A small spring-loaded ball limits the air pressure in a therapy glove. This part closes the valve's chamber and backs up the spring.

- The chamber is in a PP body: bore 5.6 mm, straight over its last 2.5 mm apart from a 0.3 mm chamfer; outside 9 mm.
- The spring is 3.6 mm in outside diameter and must be centred. Its seat belongs level with the body's end face, within 0.2 mm, because the spring's 0.1 N/mm sets the pressure.
- The spring pushes with 0.55 N.
- Up to 4.5 L/min of air must escape past the ball to the room.
- A battery's end lies 3.8 mm beyond the body, with foam pads near by that could shift against the outlet.
- The joint is permanent. 30,000 a year.

The relief pressure depends on where the spring sits, so the cap locates itself: a 7.7 mm flange stops on the body's end face, and the spring's seat is level with the flange's underside. Only moulding tolerance is left between them.

Below the flange a sleeve 2.5 mm long goes into the chamber. It is 5.68 mm across, a light press fit that holds the cap until it is welded; PP on PP welds well. The 4 mm bore of the sleeve centres the spring with 0.2 mm all round.

Air leaves through a 2 mm hole in the middle. At 4.5 L/min it flows at about 24 m/s, with little back pressure. Two crossed slots, 1 mm wide and 0.5 mm deep, run over the 1.3 mm flange, so air still gets out sideways if foam lies on the hole.

The part in CadQuery (millimetres):

```python
"""Relief cap. Its cup centres the spring. The air that lifts the ball leaves through its vent, and sideways through the slots if anything lies against it."""

import math
import cadquery as cq

PRESS = 0.08  # on the diameter: it holds a plug until it is welded
CHAMBER_R = 2.8
RELIEF_CAP_L = 2.5
RELIEF_OUTER = 3.6
RELIEF_FLANGE, RELIEF_VENT_R, RELIEF_SLOT = 1.3, 1, (1, 0.5)  # the cap's flange and vent, and the width and depth of the two slots across it

r, bore = CHAMBER_R + PRESS / 2, RELIEF_OUTER / 2 + 0.2
part = (
    cq.Workplane("XZ")
    .polyline([
        (RELIEF_VENT_R, 0),
        (bore, 0),
        (bore + 0.05, -RELIEF_CAP_L),
        (r - 0.3, -RELIEF_CAP_L),
        (r, 0.3 - RELIEF_CAP_L),
        (r, 0),
        (r + 1, 0),
        (r + 1, RELIEF_FLANGE),
        (RELIEF_VENT_R + 0.05, RELIEF_FLANGE),
    ])
    .close()
    .revolve(360, (0, 0), (0, 1))
)

width, depth = RELIEF_SLOT
top, floor = width / 2, width / 2 - depth * math.tan(math.radians(3))
slot = (
    cq.Workplane("YZ")
    .polyline([
        (-top, RELIEF_FLANGE),
        (-floor, RELIEF_FLANGE - depth),
        (floor, RELIEF_FLANGE - depth),
        (top, RELIEF_FLANGE),
    ])
    .close()
    .extrude(2 * r, both=True)
)
for turn in (45, 135):
    part = part.cut(slot.rotate((0, 0, 0), (0, 0, 1), turn))

result = part
```
